Warm air from a drone's circuit boards leaves through a vent in the right rear flank. Design the grille that fills it, with at least 200 mm² open. Coordinates: y rearward, z above the floor, depth outward from the centre plane.

The vent's corners (y, z) are (60, 50.6), (66, 57), (75, 59.8), (116, 55), (119.5, 44), (83, 44.5) and (70, 46), cut straight through sideways. The first and last are sharp; those between are rounded to 6, 12, 2.5, 2.5 and 3 mm, in that order. The shell is 1.3 mm thick and the grille must continue its skin. The skin stands 41 mm out at y 63, z 49; 33 mm at y 74, z 47.5; and 33 mm at y 108, z 44. It leans in to 19 mm at y 74, z 66 and 18.5 mm at y 108, z 60.

An arm's hinge barrel, 12 mm in radius, turns about an upright axis at y 66, 45 mm out. Keep clear of it. Strong sun, no load. 20,000 a year.

Sun and a black finish point to ASA, injection moulded. The piece has two steps. The outer one fills the vent with 0.1 to 0.2 mm of play, and its face follows the shell's skin. Behind the wall a flange reaches about 1.1 mm past the opening. It gives the adhesive a ledge and means the grille goes in from inside and cannot fall out. The flange is about 1.35 mm thick, so the whole piece reaches 2.7 mm in from the skin.

Two long slots let the air out. Each is about 37 mm long and narrows from 4 to 5 mm in front to 3 mm at the rear, following the taper of the vent. Together they open roughly 260 mm². Their walls have 0.6° of draft.

At the front a round bite, about 12.5 mm in radius about the hinge axis, leaves 0.5 mm to the turning barrel.

The part in build123d (millimetres):

```python
"""Rear grille right."""

import functools
import math
from build123d import *

PIVOT = {"front": (38, -31), "rear": (45, 66)}
WALL = 1.3
DRAFT = 1.5
GLUE = 0.05
SPLIT_Z = 33.5
BROW_Z = 74                                                 # raked sections have their y at this height
COWL_JOINT = (-78.5, 0.25, 80.2, 23, 78.9, 1.2, 31, 66.5, 5)
HULL = [COWL_JOINT, (-62, 0.1, 82.3, 23.4, 80.6, 1.1, 34.8, 65.5, 4), (-46, 0, 83, 23.2, 81.2, 0.7, 39.8, 62.5, 3),
        (-31, 0, 82.6, 22.8, 80.8, 0, 44.2, 61.3, 2.6), (-20, 0, 82, 22.5, 80.2, -0.4, 45.8, 61, 2.6), (-10, 0, 81.1, 22.1, 79.3, 0, 42, 60.3, 2.6),
        (2, 0, 79.8, 21.7, 78, 1, 37, 58, 2.6), (15, 0, 78, 21.2, 76.2, 1.6, 35.3, 55, 2.6), (28, 0, 75.9, 20.7, 74.1, 1.2, 36.5, 52.8, 2.6),
        (40, 0, 73.8, 20.2, 72, -0.4, 41.5, 51.3, 2.6), (53, 0, 71.4, 19.7, 69.6, -2, 46.5, 50.3, 2.6), (63, 0, 69.6, 19.3, 67.8, -0.8, 41, 49.3, 2.6),
        (74, 0, 67.7, 19, 66, 1, 33.3, 47.5, 3), (92, 0, 64.6, 18.7, 63, 1.8, 33.3, 45, 3), (108, 0, 61.8, 18.5, 60.3, 2.4, 33, 44, 3),
        (118, 0, 59.8, 18.5, 58.5, 2.8, 32, 43.5, 3), (123, 0, 58, 18, 56.9, 2.9, 30.2, 43, 3), (126.5, 0, 55.3, 17.5, 54.5, 2.9, 27.3, 43, 3)]
NOSE = [(-99.5, 0.5, 73.9, 21.6, 73.5, 1.9, 28, 61, 5, 47.6), (-98, 0.49, 75.1, 21.9, 74.6, 1.8, 28.7, 61.6, 5, 47),
        (-93, 0.43, 76.9, 22.3, 76.1, 1.6, 29.5, 63, 5, 46.4), (-86, 0.34, 78.7, 22.7, 77.6, 1.4, 30.3, 64.8, 5, 45.9), (*COWL_JOINT, 45.4)]
REAR_VENT = [(60, 50.6, 0), (66, 57, 6), (75, 59.8, 12), (116, 55, 2.5), (119.5, 44, 2.5), (83, 44.5, 3), (70, 46, 0)]
REAR_SLOTS = [[(75, 53.6, 1.2), (77, 57.4, 1.2), (113.5, 53.2, 1.2), (114.2, 50.2, 1.2)], [(79, 46.6, 1.2), (77.5, 51.4, 1.2), (114.8, 48.5, 1), (115.6, 45.7, 1)]]
GRILLE_BACK = 2.7
GRILLE_X = 20.5
KNUCKLE_R = 12
CUT = Mode.SUBTRACT


def tan(degrees):
    return math.tan(math.radians(degrees))


def eased(rows, count):
    """Rows at even steps, on curves that pass through the given ones and never overshoot them."""
    steps = [math.hypot(b[0] - a[0], 0.6 * max(abs(v - u) for u, v in zip(a[1:], b[1:]))) for a, b in zip(rows, rows[1:])]
    rates = [[(v - u) / h for u, v in zip(a, b)] for a, b, h in zip(rows, rows[1:], steps)]
    slopes = [rates[0], *([2 * p * q / (p + q) if p * q > 0 else 0 for p, q in zip(a, b)] for a, b in zip(rates, rates[1:])), rates[-1]]
    out = []
    for i in range(count):
        s, k = i * sum(steps) / (count - 1), 0
        while k < len(steps) - 1 and s > steps[k]:
            s, k = s - steps[k], k + 1
        t, h = s / steps[k], steps[k]
        out.append([(1 + 2 * t) * (1 - t) ** 2 * a + t * (1 - t) ** 2 * h * p + t * t * (3 - 2 * t) * b + t * t * (t - 1) * h * q
                    for a, b, p, q in zip(rows[k], rows[k + 1], slopes[k], slopes[k + 1])])
    return out


def inset(half, before, after, run, wall):
    """A half section moved in by wall, measured square to the skin that runs from the section before to the one after."""
    inward, lines = (1 if half[-1][1] < half[0][1] else -1), []
    for k, (a, b) in enumerate(zip(half, half[1:])):
        n = Vector(b[1] - a[1], a[0] - b[0]).normalized() * inward
        slope = sum((after[j][0] - before[j][0]) * n.X + (after[j][1] - before[j][1]) * n.Y for j in (k, k + 1)) / (2 * run)
        lines.append((n, wall * min(math.hypot(1, slope), 1.8)))
    out = [(0, half[0][1] + lines[0][1] / lines[0][0].Y, 0)]
    for (u, v, blend), (n, d), (m, e) in zip(half[1:], lines, lines[1:]):
        shift = (n + m) * ((d + e) / 2 / (1 + n.dot(m))) + (n - m) * ((d - e) / 2 / max(1 - n.dot(m), 0.3))
        out.append((u + shift.X, v + shift.Y, blend and max(blend - 0.8 * wall * (n - m).length / (n + m).length, 0.8)))
    n, d = lines[-1]
    return [*out, (half[-1][0] + d / n.X, half[-1][1], 0) if half[-1][0] else (0, half[-1][1] + d / n.Y, 0)]


def section(half, place):
    """A symmetric outline from the corners (across, up, blend) of one half, which start on the centre line."""
    poles = [half[0][:2]]
    for a, b, c in zip(half, half[1:], half[2:]):
        toward = lambda p: tuple(b[i] + (p[i] - b[i]) * min(b[2] / math.dist(p[:2], b[:2]), 0.48 if p[2] else 0.9) for i in (0, 1))
        poles += [toward(a), b[:2], toward(c)] if b[2] else [b[:2]]
    poles.append((half[-1][0] or 1, half[-1][1]))
    points = [place(-u, v) for u, v in poles[:0:-1]] + [place(u, v) for u, v in poles]
    curve = Edge.make_bspline(points, [0] * 3 + list(range(len(points) - 2)) + [len(points) - 3] * 3, 3)
    return Wire([curve, Edge.make_line(points[-1], points[0])])


def skin(rows, corners, place, wall, count):
    """A solid lofted through rows; with wall, the room inside a shell of that thickness."""
    rows = eased(rows, count)
    halves = [corners(*row) for row in rows]
    if wall:
        near = [(max(k - 1, 0), min(k + 1, count - 1)) for k in range(count)]
        halves = [inset(half, halves[a], halves[b], rows[b][0] - rows[a][0], wall) for half, (a, b) in zip(halves, near)]
    return Solid.make_loft([section(half, functools.partial(place, row)) for half, row in zip(halves, rows)])


def raked(row, x, z):
    return Vector(x, row[0] + row[1] * (BROW_Z - z), z)


def back(rake, top, crease_x, crease_z, full, side_x, side_z, blend, foot_z):
    """Ridge, crease, flank, shoulder and skirt of the hull."""
    lean = tan(DRAFT) + 0.8 * rake * (NOSE[0][1] - rake)    # the cheeks flare a little to leave the mould
    out = Vector(crease_z - side_z, side_x - crease_x).normalized() * full
    return [(0, top, 0), (crease_x, crease_z, 3), ((crease_x + side_x) / 2 + out.X, (crease_z + side_z) / 2 + out.Y, 0),
            (side_x, side_z, blend), (side_x + (side_z - foot_z) * lean, foot_z, 0)]


@functools.cache
def hull(wall=0.0):
    return skin(HULL, lambda y, *row: back(*row, SPLIT_Z - 4), raked, wall, 48)


def outline(corners, grow=0.0):
    """A face from corners (u, v) or (u, v, radius), moved out all round by grow."""
    points = [Vector(c[0], c[1]) for c in corners]
    way = math.copysign(1, sum(a.cross(b).Z for a, b in zip(points, points[1:] + points[:1])))
    marks = []
    for k, (p, c) in enumerate(zip(points, corners)):
        a, b = (p - points[k - 1]).normalized(), (points[(k + 1) % len(points)] - p).normalized()
        p += Vector(a.Y + b.Y, -a.X - b.X) * (way * grow / (1 + a.dot(b)))
        radius = max(c[2] + grow * way * math.copysign(1, a.cross(b).Z), 0.15) if len(c) > 2 and c[2] else 0
        cut = radius * (b - a).length / (b + a).length
        marks.append((p - a * cut, p + (b - a).normalized() * (math.hypot(radius, cut) - radius), p + b * cut) if radius else (p, None, p))
    edges = []
    for (start, middle, finish), following in zip(marks, marks[1:] + marks[:1]):
        edges += [Edge.make_three_point_arc(start, middle, finish)] if middle is not None else []
        edges.append(Edge.make_line(finish, following[0]))
    return Face(Wire(edges))


SIDE = Plane.YZ


def prism(corners, start, finish, draft=0.0, grow=0.0, plane=Plane.XY):
    """The outline carried along the plane's normal from start to finish, narrowing by draft on the way."""
    first = plane.offset(start) * outline(corners, grow)
    if not draft:
        return Solid.extrude(first, plane.z_dir * (finish - start))
    last = plane.offset(finish) * outline(corners, grow - abs(finish - start) * tan(draft))
    return Solid.make_loft([first.outer_wire(), last.outer_wire()], ruled=True)


def post(u, v, start, finish, d, draft=0.0, plane=Plane.XY):
    """A round post or hole along the plane's normal, d across at start and narrowing by draft toward finish."""
    seat = Plane(plane.from_local_coords((u, v, start)), z_dir=plane.z_dir * math.copysign(1, finish - start))
    length = abs(finish - start)
    return Solid.make_cone(d / 2, d / 2 - length * tan(draft), length, seat) if draft else Solid.make_cylinder(d / 2, length, seat)


def pair(shape):
    return [shape, shape.mirror(Plane.YZ)]


def knuckle_room(grow=0.0):
    return pair(post(*PIVOT["rear"], 20, 70, 2 * (KNUCKLE_R + grow) + 1.7, 0.75))


def make_rear_grille_left():
    with BuildPart() as grille:
        add(prism(REAR_VENT, GRILLE_X, 55, 0.6, -GLUE, SIDE) & hull())
        add(prism(REAR_VENT, GRILLE_X, 55, 0.6, 1.2, SIDE) & hull(WALL + GLUE))     # flange
        add(hull(GRILLE_BACK), mode=CUT)
        add([knuckle_room()[0], *(prism(slot, 10, 55, -0.6, -0.25, SIDE) for slot in REAR_SLOTS)], mode=CUT)
    return grille.part


with BuildPart() as grille:
    add(make_rear_grille_left())
    mirror(about=Plane.YZ, mode=Mode.REPLACE)

result = grille.part
```
